When a robot's snow blade is lowered, two of these carry it over the paving so that its steel edge just touches. Each sits on the flat side of an 8 mm steel rib, at two M6 places 22 mm apart. From the rear one, the scraping edge is 93 mm ahead. The ground lies about 40 mm below and rises 4.6° toward the front, as seen from the rib. A tube passes 20 mm above, 46 mm ahead. The load is up to 180 N each, sliding at 4.5 km/h on stone, ice and grit, over joints and small steps. Forty a year, plus spares.

A sliding shoe wears, so it should be cheap, kind to paving and quick to change. HDPE slides well on snow, doesn't take up water and stays tough in frost. At this number it is drilled and routed from 20 mm plate, with no mould.

Two 6.6 mm holes take bolts right through shoe and rib. The sole lies 37 mm below them. With the blade down, its front end meets the ground within a fraction of a millimetre of the steel edge.

Both ends of the sole rise at 45° with 15 mm radii, so the shoe climbs joints whether the robot pushes or backs. It is 76 mm long over all, and its top stays under the tube.

CAD program (build123d, mm):

```python
"""Skid shoe."""

from build123d import *

CLEAR = {3: 3.4, 4: 4.5, 5: 5.5, 6: 6.6, 8: 9}  # clearance holes
SKID_T = 20
SKID_BOLTS = [(680, 72), (702, 72)]
SKID = [(668, 86, 5), (728, 86, 5), (746, 50, 8), (731, 35, 15), (685, 35, 15), (668, 52, 8)]


def outline(corners):
    """A polygon; a third number at a corner is its radius."""
    with BuildSketch() as sketch:
        with BuildLine():
            Polyline(*[c[:2] for c in corners], close=True)
        make_face()
        for c in corners:
            if len(c) > 2:
                fillet(sketch.vertices().sort_by_distance((*c[:2], 0))[0], c[2])
    return sketch.sketch


def holes(places, d):
    with BuildSketch() as sketch:
        with Locations(*places):
            Circle(d / 2)
    return sketch.sketch


def datum(point, t):
    """Sketch plane of a plate that is drawn in the robot's side view, with its origin at that point."""
    return Plane(origin=(-point[0], -point[1], -t / 2))


CUT = Mode.SUBTRACT

with BuildPart() as shoe:
    with BuildSketch(datum(SKID_BOLTS[0], SKID_T)):
        add(outline(SKID))
        add(holes(SKID_BOLTS, CLEAR[6]), mode=CUT)
    extrude(amount=SKID_T)

result = shoe.part
```
